A four-rotor indoor toy needs its clockwise propeller (seen from above), 400,000 a year.

- Datum: the front face of the motor, upwards along its shaft.
- Shaft: plain steel, 0.8 mm diameter, 5 mm long.
- The body's motor cap rises to 1.15 mm round a 3.6 mm hole; the body's crown nearby reaches 1.3 mm.
- Neighbouring rotor axes are 33 mm away, with propellers of the same diameter.
- Lift, after a tenth is lost on the body: 4.2 g in hover at about 35,000 rpm, 6.5 g at 44,000 rpm.
- The motor can hold 0.27 mN m at the higher speed.
- Owners push it on and pull it off with their fingers, and must be able to tell it from the anticlockwise type.
- It strikes walls and furniture, indoors.

At 30 mm diameter the tip circles of neighbours stay 3 mm apart. Two blades have a nominal pitch of 24 mm, eased towards the hub: 22.5 mm remains at the tip and 21.6 mm at three quarters of the radius. Their greatest width is 4.3 mm seen from above, a chord of 4.7 mm along the tilted blade. The lift is an estimate to be tested.

PA6 bends in a strike and fills thin sections. Measured along the shaft, the cambered blades taper from 0.9 mm at the root to 0.35 mm at the tip, so the thick end feeds the thin one. Square to the tilted blade, the wall is about 0.73 mm where it leaves the hub and 0.34 mm at the tip. At 44,000 rpm a blade of about 0.03 g centred at 7.5 mm pulls with 0.00003 × 0.0075 × 4,608² = 4.8 N, only a few MPa at the root.

The hub is 3 mm across. Its blind bore stops on the shaft after 3.5 mm, which leaves the hub 0.35 mm above the motor cap. The 0.81 mm bore centres it, and only three flats, on 0.75 mm, grip, so fingers can remove it. A pip under each blade marks the clockwise type.

The model, in CadQuery:

```python
"""Propeller CW. Z runs up the shaft from the hub's underside, which sits 1.5 mm above the motor's front face."""

import math
import cadquery as cq

CLOCKWISE = 1
SHAFT_D = 0.8
PROP_D, PROP_PITCH = 30, 24
HUB_D, HUB_H, BLADE_Z = 3, 5.5, 2.9
HUB_BORE, HUB_GRIP = SHAFT_D + 0.01, 3.5  # centres the hub on the shaft
HUB_FLATS = SHAFT_D - 0.05  # only three flats in the bore grip, so that fingers change a propeller
BLADE = [(0.6, 2.4, 0.9), (2.5, 3.1, 0.85), (4.5, 3.85, 0.8), (7, 4.3, 0.75), (9, 4.3, 0.7), (11, 3.95, 0.6),
         (12.8, 3.25, 0.45), (14, 2.45, 0.4), (14.7, 1.55, 0.35), (PROP_D / 2, 0.6, 0.35)]  # (radius, chord seen from above, thickness along the shaft); the thick root feeds the thin tip
BLADE_CAMBER, BLADE_EDGE = 0.07, 0.3  # share of the chord, and thickness of both edges
AEROFOIL = [(0, 0, 0), (0.05, 0.25, 4 / 3), (0.7, 2.1, 4 / 3), (1, 0, 0)]  # poles (share of the chord, of the camber, of the thickness): a round nose and a fine tail
PIP_D = 1
PIP_H = 0.2
PIP_ON_BLADE = 3


def blade_slope(radius):
    """Rise over run of the chord: the helix of the pitch, eased towards the hub."""
    return PROP_PITCH / (2 * math.pi * math.hypot(radius, 5.5))


def blade_line(sense, radius, chord, edge=0, crown=0):
    """The poles (y, z) of a section's camber line from the leading edge back, or of a face that stands off it so far at the edges and at the crown."""
    poles = []
    for along, camber, fullness in AEROFOIL:
        y = sense * chord * (along - 0.5)
        poles.append((y, BLADE_Z - sense * blade_slope(radius) * y + camber * BLADE_CAMBER * chord + edge + fullness * (crown - edge)))
    return poles


def make_propeller(sense):
    sections = []
    for radius, chord, thickness in BLADE:
        back, face = (blade_line(sense, radius, chord, side * BLADE_EDGE / 2, side * thickness / 2) for side in (1, -1))
        sections.append(
            cq.Workplane("YZ", origin=(radius, 0, 0))
            .moveTo(*back[0])
            .lineTo(*face[0])
            .bezier(face)
            .lineTo(*back[-1])
            .bezier(back[::-1])
            .close()
            .val()
        )
    blade = cq.Workplane(obj=cq.Solid.makeLoft(sections))
    if sense == CLOCKWISE:
        pip = (
            cq.Workplane("XY")
            .sphere(PIP_D / 2, angle2=0)
            .rotate((0, 0, 0), (1, 0, 0), -math.degrees(math.atan(blade_slope(PIP_ON_BLADE))))
            .translate((PIP_ON_BLADE, 0, BLADE_Z + PIP_H / 2))
        )
        blade = blade.union(pip)

    flat = (
        cq.Workplane("XZ")
        .polyline([(HUB_BORE / 2 + 0.05, 0.35), (HUB_BORE / 2 + 0.05, HUB_GRIP), (HUB_FLATS / 2, HUB_GRIP), (HUB_FLATS / 2, 0.7)])
        .close()
        .extrude(HUB_BORE / 3, both=True)
    )

    dome = (HUB_D / 2, HUB_H - HUB_D / 2 + 0.1)
    drop = HUB_H - dome[1]
    dome_r = (dome[0] ** 2 + drop ** 2) / (2 * drop)  # level at the top
    half = math.atan2(drop, dome[0])
    propeller = (
        cq.Workplane("XZ")
        .polyline([(0, HUB_H), (0, HUB_GRIP), (HUB_BORE / 2, HUB_GRIP), (HUB_BORE / 2, 0.3), (HUB_BORE / 2 + 0.2, 0),
                   (HUB_D / 2 - 0.15, 0), (HUB_D / 2, BLADE_Z - 1.2), dome])
        .threePointArc((dome_r * math.sin(half), HUB_H - dome_r * (1 - math.cos(half))), (0, HUB_H))
        .close()
        .revolve(360, (0, 0, 0), (0, 1, 0))
    )
    for angle in (0, 120, 240):
        propeller = propeller.union(flat.rotate((0, 0, 0), (0, 0, 1), angle))
    for angle in (0, 180):
        propeller = propeller.union(blade.rotate((0, 0, 0), (0, 0, 1), angle))
    return propeller


result = make_propeller(CLOCKWISE)
```
